Design the shaft that joins rotor, brake, encoder and reducer input in a robot joint motor. It runs at up to 3,000 rpm and carries 2.1 N m at peak. Positions are in mm from the reducer end:

| Neighbour | Bore | From–to |
|---|---|---|
| Reducer clamp hub | 8 | 0–16 |
| Front ball bearing | 10 | 19.5–25.5 |
| Aluminium rotor hub | 13 | 29.5–45.5 |
| Rear ball bearing | 10 | 62–68 |
| Brake hub, with a 2 mm keyway | 8 | 80–90 |
| Encoder hub | 6 | 116–124 |

The front bearing and the rotor hub go on from the front; the rest behind the hub go on from the rear. A 30 N spring pushes the front bearing rearward. The encoder hub has a 3 mm end web with a 3.4 mm hole. The brake applies 1 N m. Make 360 a year.

The bores set most diameters, so the work lies in the order of the steps and in their fits. The shaft rises to one 15.5 mm collar, from 45.5 to 49 mm, and falls again behind it. Everything can then slide on from its own end. The rotor hub stops against the collar, and each bearing against the 13 mm section.

I choose 42CrMo4, turned from both ends. All seats are then ground in one set-up, so that bearings, magnets and encoder share one axis. At the 8 mm clamp end, 2.1 N m gives 16T/πd³ = 21 MPa.

The bearing seats are 10.005 mm, so the inner rings do not creep. The hub's seat is 13.04 mm, which presses into its 13 mm bore and carries the motor torque without a key.

The brake gets a keyway 10 mm long and 1.2 mm deep, a tight fit for a 2 mm key. An M3 thread, 7 mm deep, in the rear end takes a bolt that pulls the encoder hub on.

The part in CadQuery (millimetres):

```python
"""Rotor shaft, with its reducer end at z = 0.

The places named _AT and the ends in SHAFT_STEPS count from a plane 62 mm in front of that end.
"""

import math
import cadquery as cq

PITCH = {3: 0.5, 4: 0.7, 5: 0.8, 6: 1, 8: 1.25}
CORE = {3: 2.5, 4: 3.3, 5: 4.2, 6: 5, 8: 6.8}
BLOCK_W = 100
HOUSING_AT = BLOCK_W / 2
HOUSING_L = 76
FRONT_SHIELD_AT = 78.5
FRONT_LIP = 1.8
WAVE_H = 1.2
BEARING_BORE = 10
BEARING_W = 6
FRONT_BEARING_AT = FRONT_SHIELD_AT + FRONT_LIP + WAVE_H
STATOR_AT = 95.5
STATOR_STACK = 10
MAGNET_L = 14
MAGNET_AT = STATOR_AT - (MAGNET_L - STATOR_STACK) / 2
PRESS = 0.04
BEARING_PRESS = 0.005
REAR_SHIELD_AT = HOUSING_AT + HOUSING_L
REAR_SHIELD_T, REAR_NOSE, REAR_SPIGOT = 8, 3, 6
REAR_BEARING_AT = REAR_SHIELD_AT - REAR_NOSE + 1
BRAKE_AT = REAR_SHIELD_AT + REAR_SHIELD_T + REAR_SPIGOT
BRAKE_L = 31
BRAKE_FLANGE = 2
BRAKE_HUB_L = 10
MOUNT_AT = BRAKE_AT + BRAKE_L
MOUNT_T = 7
ENCODER_AT = MOUNT_AT + MOUNT_T
ENCODER_BORE = 6
ENCODER_SEAT = 8
SHAFT_AT, SHAFT_D, SHAFT_MID, SHAFT_COLLAR, SHAFT_COLLAR_L = 62, 8, 13, 15.5, 3.5
SHAFT_STEPS = [  # diameter, and where it ends
    (SHAFT_D, FRONT_BEARING_AT - 1),
    (BEARING_BORE + BEARING_PRESS, FRONT_BEARING_AT + BEARING_W),
    (SHAFT_MID + PRESS, MAGNET_AT + MAGNET_L),
    (SHAFT_COLLAR, MAGNET_AT + MAGNET_L + SHAFT_COLLAR_L),
    (SHAFT_MID, REAR_BEARING_AT),
    (BEARING_BORE + BEARING_PRESS, REAR_BEARING_AT + BEARING_W + 1),
    (SHAFT_D, ENCODER_AT - 1),
    (ENCODER_BORE, ENCODER_AT + ENCODER_SEAT),
]
SHAFT_L, SHAFT_THREAD = SHAFT_STEPS[-1][1] - SHAFT_AT, 7
KEY, KEY_L, KEYWAY, KEY_PRESS = 2, 10, 1.2, 0.02  # DIN 6885 A in a P9 keyway, for the brake
KEY_AT = BRAKE_AT + BRAKE_FLANGE + BRAKE_HUB_L / 2


def drilled(m, thread):
    """Depth of a blind hole's core under a thread of that depth."""
    return thread + math.ceil(4 * PITCH[m]) / 2 + 0.5


def shaft_profile(steps=SHAFT_STEPS):
    """Radius and z along the rotor shaft; each step that goes into a bore has its lead-in."""
    points, z = [], 0
    collar = steps.index(max(steps))
    for i, (d, end) in enumerate(steps):
        r, end, c = d / 2, end - SHAFT_AT, 0.3
        points += [(r - c, z), (r, z + c)] if i <= collar else [(r, z)]
        points += [(r, end - c), (r - c, end)] if i >= collar else [(r, end)]
        z = end
    return points


KEY_FACE = cq.Plane(origin=(0, SHAFT_D / 2, KEY_AT - SHAFT_AT), xDir=(0, 0, 1), normal=(0, 1, 0))

keyway = cq.Workplane(KEY_FACE).slot2D(KEY_L, KEY - KEY_PRESS).extrude(-KEYWAY)

shaft = (
    cq.Workplane("XZ")
    .polyline([(0, 0), *shaft_profile(), (0, SHAFT_L)])
    .close()
    .revolve(360, (0, 0, 0), (0, 1, 0))
    .cut(keyway)
    .faces(">Z")
    .workplane(origin=(0, 0, SHAFT_L))
    .cboreHole(CORE[3], 3, SHAFT_THREAD, drilled(3, SHAFT_THREAD))
)

result = shaft
```
